A motor-control board in a cargo drone sheds 12 W on each side in hover, and 25 W at its limit. This part carries that heat down into a 1.5 mm aluminium floor plate, and also supports the board, whose underside is 5.3 mm above the plate.

Take x outward and y along the board, from a point on the plate. M3 × 5 screws come up through the plate at (0, ±22). The board has 2.7 mm holes at (6.4, −30), (6.4, 0) and (6.4, 30). Heat leaves its bare underside at x = 0, and transistor cases that hang 1 mm lower at x = 6.4. In each row it passes through two soft pads of 6 W/mK, 6 × 22 and 1.5 thick, at y ±15, which need squeezing by a fifth. Nuts stand inboard of x = −4. Air is up to 40 °C, and 800 are needed each year.

The part is a short thermal bridge with exact heights, so I mill it from 6061. Two lands follow the two levels of the board. The inner is 4.1 mm high, and the outer is recessed to 3.1 under the transistor cases. Both leave 1.2 mm for a 1.5 mm pad, which is the squeeze of a fifth. At 12 W, four pads of 132 mm² and 6 W/mK drop only about 4.5 K.

Three bosses, 5.2 across, rise to 5.3 mm and are tapped M2.5. The board is drawn down onto metal, so the bosses set the squeeze and not the hand on the screwdriver.

The foot is 12.8 × 66 mm. Its inner edge is at x = −3.2, clear of the nuts, and its inner corners are cut off. An M3 × 5 screw gets 3.5 mm of thread in it. Six channels, 4 wide and 2 high, let air cross underneath.

The model, in build123d:

```python
"""Heat sink."""

from build123d import *

UP = (Align.CENTER, Align.CENTER, Align.MIN)
SIDES = (-1, 1)
PLATE_T = 1.5
BOTTOM_Z = 8
DECK_Z = BOTTOM_Z + PLATE_T
M2_5 = 2.5
M3 = 3
M4 = 4
NUTS = {M3: (5.5, 2.4, 4), M4: (7, 3.2, 5)}  # ISO 4032 and 10511: across flats, hexagon, with insert
BOARD_T = 1.6
GROMMET_H = 7.4
STACK_Z = DECK_Z + NUTS[M3][1]
ESC_Z = STACK_Z + (GROMMET_H - BOARD_T) / 2
PHASE_PAD_YS = (7, 15, 23)
TRANSISTOR_H = 1
SINK_L = 66
SINK_LAND = 6.4
SINK_SCREW_Y = 22
SINK_CHANNEL_YS, SINK_CHANNEL_W, SINK_CHANNEL_H = (5, 11, 17), 4, 2
SINK_BOSS_YS, SINK_BOSS_D = (-30, 0, 30), 5.2
SINK_RECESS_L, SINK_RECESS_R = 24.4, 1.5
GAP_PAD, GAP_PAD_Y, GAP_PAD_SQUEEZE = (6, 22, 1.5), PHASE_PAD_YS[1], 0.3
SINK_BOSS_H = ESC_Z - DECK_Z
SINK_H = SINK_BOSS_H - GAP_PAD[2] + GAP_PAD_SQUEEZE


def sink_plan():
    """Both lands, with the inner corners cut off."""
    with BuildSketch() as plan:
        with Locations((SINK_LAND / 2, 0)):
            Rectangle(2 * SINK_LAND, SINK_L)
        chamfer(plan.vertices().group_by(Axis.X)[0], SINK_LAND)
    return plan.sketch


# screwed to the bottom plate under each row of transistors, with air channels across; the origin lies under the higher land
# the board is screwed down on three bosses, whose height squeezes the pads by a fifth with about 45 N a side
with BuildPart() as sink:
    extrude(sink_plan(), SINK_H)
    with BuildSketch(Plane.XY.offset(SINK_H)):
        with Locations([(1.5 * SINK_LAND, side * GAP_PAD_Y) for side in SIDES]):
            RectangleRounded(2 * SINK_LAND, SINK_RECESS_L, SINK_RECESS_R)
    extrude(amount=-TRANSISTOR_H, mode=Mode.SUBTRACT)
    with Locations([(0, side * y) for side in SIDES for y in SINK_CHANNEL_YS]):
        Box(4 * SINK_LAND, SINK_CHANNEL_W, SINK_CHANNEL_H, align=UP, mode=Mode.SUBTRACT)
    with Locations([(SINK_LAND, y) for y in SINK_BOSS_YS]):
        Cylinder(SINK_BOSS_D / 2, SINK_BOSS_H, align=UP)
        Hole(M2_5 / 2)
    with GridLocations(0, 2 * SINK_SCREW_Y, 1, 2):
        Hole(M3 / 2)

result = sink.part
```
